This fork carries one of the two front rollers of a 7.8 kg robotic mower and swivels freely under the nose.

Datum: the swivel axis and the ground. The roller is 56 mm in diameter and 24 mm wide over its hub. It turns on a 6 mm axle, 28 mm up and 18 mm behind the swivel axis, with 31.3 mm between the axle's head and its clip. An 8 mm steel stem is pressed in from above, and its 12 mm collar rests on the fork at 69 mm. A coil spring, 16 mm outside and 14.4 inside, stands on the fork at 63.2 mm. A fixed shroud of 23 mm bore hangs round the spring down to 64.5 mm.

A third of the weight rests on the nose. Assume one castor takes all of that with a shock factor of three, 75 N upwards, or 25 N sideways at the ground. Mud and wet grass; 60,000 a year.

The load is small but comes as knocks, and a pressed stem keeps the hub under lasting stress, so I choose glass-filled polyamide 6. The mould's halves part across the axle, and one slide from below forms both the roller's gap and the stem's hole, so the two stay in line.

The fork is 31 mm wide, to suit the axle. The gap is 24 mm at its roof, which clears the roller by 3 mm, and opens slightly downwards. The legs are 3.5 mm thick at the top. A side push of 25 N comes on one leg, which bends through the axle's 0.3 mm of end play before the other helps. If it takes the whole push, it bends with 25 x 31 = 775 N mm, about 14 MPa.

The stem sits in 10 mm of hub with a 7.94 mm hole. The 75 N acts 18 mm off the axis, which makes 1.35 N m. The side push acts 64 mm below the hub's middle, which makes 1.6 N m and the peak pressure there, about 12 MPa. A 17 mm step carries the spring, and the 13.6 mm hub above it keeps the spring centred and turns inside the shroud.

CAD program (CadQuery, mm):

```python
"""Castor fork."""

import cadquery as cq

TRAIL = 18
ROLLER_R = 28
AXLE_D = 6
FORK_W = 31
FORK_GAP = 24
FORK_NOSE, FORK_UNDER, FORK_TOP, STEM_D = 11, 59, 69, 8
SPRING_SEAT = 63.2
SLINGER = (16, 8.4, 1.6)


def peg(z0, z1, d):
    """A round that is d across, from z0 to z1."""
    return cq.Workplane("XY", origin=(0, 0, z0)).circle(d / 2).extrude(z1 - z0)


def fork_gap():
    top, bottom = FORK_GAP / 2, FORK_GAP / 2 + 1.2
    return (
        cq.Workplane("YZ")
        .polyline([(-bottom, -20), (bottom, -20), (top, FORK_UNDER), (-top, FORK_UNDER)])
        .close()
        .extrude(60, both=True)
    )


plate = FORK_UNDER + 4
side = (
    cq.Sketch()
    .polygon([
        (-FORK_NOSE, plate),
        (-FORK_NOSE, FORK_UNDER - 6),
        (TRAIL - 7, ROLLER_R - 8),
        (TRAIL + 9, ROLLER_R - 8),
        (TRAIL + 9, ROLLER_R + 4),
        (14, plate),
        (-FORK_NOSE, plate),
    ])
    .vertices("<Y")
    .fillet(6)
)
axle = (
    cq.Workplane("XZ")
    .center(TRAIL, ROLLER_R)
    .circle(AXLE_D / 2 + 0.1)
    .extrude(FORK_W, both=True)
)
fork = (
    cq.Workplane("XZ")
    .placeSketch(side)
    .extrude(FORK_W / 2, both=True, taper=1.5)
    .union(peg(plate - 2, FORK_TOP, STEM_D + 5.6))
    .union(peg(plate - 2, SPRING_SEAT, SLINGER[0] + 1))
    .cut(fork_gap())
    .cut(peg(FORK_UNDER - 1, FORK_TOP + 1, STEM_D - 0.06))
    .cut(axle)
)

result = fork
```
